Electricians connect bare copper wires to our motor drive under M4 screws. A loose piece under each screw should press the wire down and keep it from slipping out sideways.

Datum is the screw's axis on the terminal's face. That face is 8.8 mm square and lies between plastic barriers 9 mm apart. Wires come in parallel to the barriers, on either side of the screw. They have 1 to 4 mm², so solid ones are 1.13 to 2.26 mm thick. A split spring washer, 7.6 mm across, sits between your piece and the screw's head.

At 1.2 N·m the screw pulls with about 1.2 / (0.2 × 0.004) = 1,500 N. It will be loosened and tightened again over the years, in halls that may be damp. With nine to a drive we use 180,000 a year.

A flat washer would press a round wire outward, away from the screw. This clamp has the two edges along the wires turned down by 25°, so they bear on the wire's outer shoulder and push it inward.

The flat middle is 5.9 mm wide. A 4 mm² wire beside the screw has its centre 2 + 1.13 = 3.13 mm from the axis, just where the edge begins to slope. The edges reach 0.41 mm below the flat, well under the 1.13 mm of the thinnest wire, so they don't land on the terminal first.

Overall the clamp is 8.7 × 8.8 mm. Between barriers 9 mm apart it can't turn with the screw. Its 4.2 mm hole keeps it centred.

It is stamped from 0.8 mm DC01, which bends easily. Then it is case hardened, 0.15 mm deep, because the spring washer's split ends turn on it under 1,500 N and would gouge soft steel. Zinc protects it from rust. Electroplating leaves hydrogen in the hard case, which can then crack under the screw's steady pull, so the clamps are baked at 200 °C for 8 hours, starting within 4 hours of plating.

CAD program (FreeCAD, mm):

```python
"""Wire clamp. Its edges are turned down, and draw the wire toward the screw.

The screw's axis is Z. Z = 0 is the underside of the flat middle, which stands 0.41 mm over the terminal's face with no wire in, and higher with one.
"""

from math import cos, radians, sin

import FreeCAD as App
import Part
from FreeCAD import Vector

TERMINAL_W = 8.8
WIRE_CLAMP_T, WIRE_CLAMP_HOLE, WIRE_CLAMP_FLAT, WIRE_CLAMP_LIP, WIRE_CLAMP_ANGLE = 0.8, 4.2, 5.9, 0.8, 25

t, flat = WIRE_CLAMP_T, WIRE_CLAMP_FLAT / 2
angle = radians(WIRE_CLAMP_ANGLE)
y0 = -TERMINAL_W / 2
centre = Vector(flat, y0, -t)

# Half of the cross-section
sides = []
ends = []
for z in (0, t):
    start = Vector(flat, y0, z)
    middle = centre + Vector(sin(angle / 2), 0, cos(angle / 2)) * (t + z)
    bend = centre + Vector(sin(angle), 0, cos(angle)) * (t + z)
    end = bend + Vector(cos(angle), 0, -sin(angle)) * WIRE_CLAMP_LIP
    sides.append([
        Part.makeLine(Vector(0, y0, z), start),
        Part.Arc(start, middle, bend).toShape(),
        Part.makeLine(bend, end),
    ])
    ends.append(end)
bottom, top = sides
outline = bottom + [Part.makeLine(*ends)] + top[::-1] + [Part.makeLine(Vector(0, y0, t), Vector(0, y0, 0))]
section = Part.Face(Part.Wire(outline))

half = section.extrude(Vector(0, TERMINAL_W, 0))
clamp = half.fuse(half.mirror(Vector(0, 0, 0), Vector(1, 0, 0))).removeSplitter()
clamp = clamp.cut(Part.makeCylinder(WIRE_CLAMP_HOLE / 2, t))

result = clamp
Part.show(result)
```
